This part of a carton gripper spreads vacuum, down to −0.7 bar, to twelve suction cups and hangs from a bridge plate; positions are from the middle of its top face, x along it. The cups have G1/8 threads and point down at x = ±36, ±108 and ±180, y = ±35. On top, a G1/4 elbow stands at x = 145, a G1/8 gauge at x = 182 and a plugged G1/8 port at x = −165, all on the centre line, and the bridge has four 5.5 mm holes at x = ±62, y = ±48, along which fitters want to shift the part lengthwise. Flat covers with gaskets close the ends, each with two M4 screws at y = ±48, 14 mm below the top. A second such part hangs 126 mm beside it, mass counts against the payload, and 120 are needed a year.

The section is the same from end to end, so an extrusion can be the air duct, the beam and the mounting rail at once. I draw it 120 × 40 mm in 6063-T6, which extrudes well in thin hollow shapes, and saw it to 390 mm.

Two chambers run either side of a 2 mm web. The outer walls are 2 mm as well: over the widest flat span, 29 mm, −0.7 bar bends them to only about 7 MPa. Metal is thicker only where threads need it: 6 mm ribs under the ports and over both rows of cups.

The G1/4 and G1/8 ports are drilled deeper than the rib, into the web. That opens windows that join the chambers, so one elbow feeds all twelve cups.

T-slots at y = ±48 take nuts for the bridge's screws and let the bar slide. Below them solid corners hold the M4 threads for the end covers, outside the chambers, so these screws don't leak.

The part in CadQuery (millimetres):

```python
"""Gauge bar."""

import cadquery as cq

PITCH = {3: 0.5, 4: 0.7, 5: 0.8, 6: 1, 8: 1.25, 10: 1.5, 12: 1.75, 16: 2}
CORE = {3: 2.5, 4: 3.3, 5: 4.2, 6: 5, 8: 6.8, 10: 8.5, 12: 10.2, 16: 14}
G18, G18_PITCH, G14, G14_PITCH = 9.73, 0.907, 13.16, 1.337  # ISO 228 pipe threads
PIPE_CORE, DRILL_POINT = {G18: 8.8, G14: 11.8}, 0.3  # a drill's point, in diameters


def drill_depth(size, thread_depth):
    return thread_depth + 3 * PITCH[size]


BAR_L = 390
BAR_W = 120
BAR_H = 40
BAR_WALL = 2
BAR_WEB = 2
BAR_RIB = 6
SLOT_Y, SLOT_MOUTH, SLOT_W, SLOT_LIP, SLOT_DEEP = 48, 6.2, 11.2, 2.2, 6.8
SIDE_GROOVE_Z, SIDE_GROOVE_W, SIDE_GROOVE = -24, 8, 3
END_SCREW_Z = -14
END_THREAD = 12
END_PORT_W = 9
CUP_ROW, CUP_PITCH, CUPS_IN_ROW, CUP_RIB_W, PORT_RIB_W = 35, 72, 6, 15, 19
END_POINTS = [(side * SLOT_Y, END_SCREW_Z) for side in (1, -1)]
ELBOW_X, GAUGE_X, SPARE_X = 145, 182, -165


def round_piece(*points):
    """A round piece about z, its half section through (diameter, z)."""
    return cq.Workplane("XZ").polyline([(d / 2, z) for d, z in points]).close().revolve(360, (0, 0, 0), (0, 1, 0))


def mirrored(half):
    return [*half, *((-y, z) for y, z in reversed(half))]


def bar_outside():
    """The bar's outline in (y, z), its top on z = 0: two T-slots above and a groove in each side."""
    w, g, near, far = BAR_W / 2, SIDE_GROOVE_W / 2, SLOT_Y - SLOT_W / 2, SLOT_Y + SLOT_W / 2
    left, right = SLOT_Y - SLOT_MOUTH / 2, SLOT_Y + SLOT_MOUTH / 2
    slot = [
        (left, 0), (left, -SLOT_LIP), (near, -SLOT_LIP), (near, -SLOT_DEEP),
        (far, -SLOT_DEEP), (far, -SLOT_LIP), (right, -SLOT_LIP), (right, 0)]
    side = [
        (w, SIDE_GROOVE_Z + g), (w - SIDE_GROOVE, SIDE_GROOVE_Z + g),
        (w - SIDE_GROOVE, SIDE_GROOVE_Z - g), (w, SIDE_GROOVE_Z - g)]
    return mirrored([*slot, (w, 0), *side, (w, -BAR_H)])


def bar_chambers():
    """The vacuum chambers on both sides of a web, with ribs that take the threads of ports and cups, and a screw port under each slot."""
    t, near, port = BAR_WALL, SLOT_Y - SLOT_W / 2 - BAR_WALL, SLOT_Y - END_PORT_W / 2
    side, floor, under = BAR_W / 2 - BAR_WALL, BAR_WALL - BAR_H, SIDE_GROOVE_Z - SIDE_GROOVE_W / 2 - BAR_WALL
    inner, outer, port_z = CUP_ROW - CUP_RIB_W / 2, CUP_ROW + CUP_RIB_W / 2, END_SCREW_Z - END_PORT_W / 2
    half = [
        (BAR_WEB / 2, -BAR_RIB), (PORT_RIB_W / 2, -BAR_RIB), (PORT_RIB_W / 2 + 2, -t), (near, -t), (near, -SLOT_DEEP - t), (port, -SLOT_DEEP - 2 * t), (port, port_z),
        (side - SIDE_GROOVE, port_z), (side - SIDE_GROOVE, under), (side, under), (side, floor), (outer + 2, floor),
        (outer, BAR_RIB - BAR_H), (inner, BAR_RIB - BAR_H), (inner - 2, floor), (BAR_WEB / 2, floor)]
    return half, mirrored(half)[len(half):]


def pipe_depths(pitch):
    """Tapped and drilled; a port in the middle cuts a window in the web, which joins the two chambers."""
    return round(BAR_RIB + 2.5 * pitch, 1), round(BAR_RIB + 5 * pitch, 1)


def bar_ports(gauge):
    return [((ELBOW_X, 0), G14, G14_PITCH), *(((x, 0), G18, G18_PITCH) for x in ((SPARE_X, GAUGE_X) if gauge else (SPARE_X,)))]


gauge = True

chamber, other_chamber = bar_chambers()
bar = (
    cq.Workplane("YZ")
    .polyline(bar_outside()).close()
    .polyline(chamber).close()
    .polyline(other_chamber).close()
    .extrude(BAR_L / 2, both=True)
)

cups = (
    cq.Workplane("XY", origin=(0, 0, -BAR_H))
    .rarray(CUP_PITCH, 2 * CUP_ROW, CUPS_IN_ROW, 2)
    .circle(G18 / 2)
    .extrude(BAR_RIB)
)
bar = bar.cut(cups)

for (x, y), thread, pitch in bar_ports(gauge):
    (tap, drill), core = pipe_depths(pitch), PIPE_CORE[thread]
    port = round_piece((0, 0), (thread, 0), (thread, -tap), (core, -tap), (core, -drill), (0, -drill - DRILL_POINT * core))
    bar = bar.cut(port.translate((x, y, 0)))

for end in (1, -1):
    for diameter, depth in ((4, END_THREAD), (CORE[4], drill_depth(4, END_THREAD))):
        screws = (
            cq.Workplane("YZ", origin=(end * BAR_L / 2, 0, 0))
            .pushPoints(END_POINTS)
            .circle(diameter / 2)
            .extrude(-end * depth)
        )
        bar = bar.cut(screws)

result = bar
```
